This fitting carries a gas burner's jet and connects it to its feed tube. Datum: top face of the bracket that holds it, on the burner's axis.

The bracket is 2 mm thick with a 14.3 mm hole; a stop on it stands 15 mm from the axis. The jet has an M6 × 0.75 thread on a 7 mm shank and a 6 mm high head, and its outlet belongs 12 mm up. From below comes an 8 mm copper tube, which ends 19 mm down and is held by a standard olive and an M14 × 1.5 nut that needs 7 mm of thread. Gas is at 20 mbar, and the way through must be at least 4 mm clear.

Jets are changed on site, so it must not turn in the bracket. It runs at about 100 °C. Make 6,000 a year.

Jet, bracket and tube lie on one axis, so this is a turned part. I take it from 19 mm hexagon brass bar, which cuts quickly, makes a tight seat for jet and olive, and gives spanner flats without milling.

The hexagon stays as a 6 mm head on top of the bracket. With the jet's own 6 mm head, that puts the outlet 12 mm up. Its corners reach 11 mm from the axis and miss the stop.

Below it a 14 mm shank runs down 26 mm, threaded M14 × 1.5 from the bracket's underside. One thread serves twice: a thin nut clamps the holder to the bracket, and the tube's nut goes on the end. The tube enters a socket 8.1 mm wide and 7 mm deep, with a cone at its mouth for the olive.

The bore is 5.25 mm, the core size of the jet's thread, so a single drill makes both. The thread is 9 mm deep, 2 mm more than the shank.

The model, in CadQuery:

```python
"""Jet holder."""

import math

import cadquery as cq

JET_THREAD = 6
JET_PITCH = 0.75
HOLDER_AF = 19
HOLDER_HEAD = 6
HOLDER_SHANK = 26
HOLDER_TAPPED = 9
UNION = 14
SOCKET_D = 8.1
SOCKET_L = 7
CONE_D = 11
CONE_L = 2.5


def socket_cut():
    """The tube socket and olive cone of a compression end, below its face at z = 0."""
    return (
        cq.Workplane("XZ")
        .polyline([
            (0, 0),
            (CONE_D / 2, 0),
            (SOCKET_D / 2, -CONE_L),
            (SOCKET_D / 2, -SOCKET_L),
            (0, -SOCKET_L),
        ])
        .close()
        .revolve(360, (0, 0, 0), (0, 1, 0))
    )


holder = (
    cq.Workplane("XY")
    .polygon(6, HOLDER_AF / math.cos(math.pi / 6))
    .extrude(HOLDER_HEAD)
    .faces("<Z").workplane()
    .circle(UNION / 2)
    .extrude(HOLDER_SHANK)
    .faces("<Z").edges().chamfer(1)
    .faces(">Z").workplane()
    .cboreHole(JET_THREAD - JET_PITCH, JET_THREAD, HOLDER_TAPPED)
    .cut(socket_cut().rotate((0, 0, 0), (1, 0, 0), 180).translate((0, 0, -HOLDER_SHANK)))
)

result = holder
```
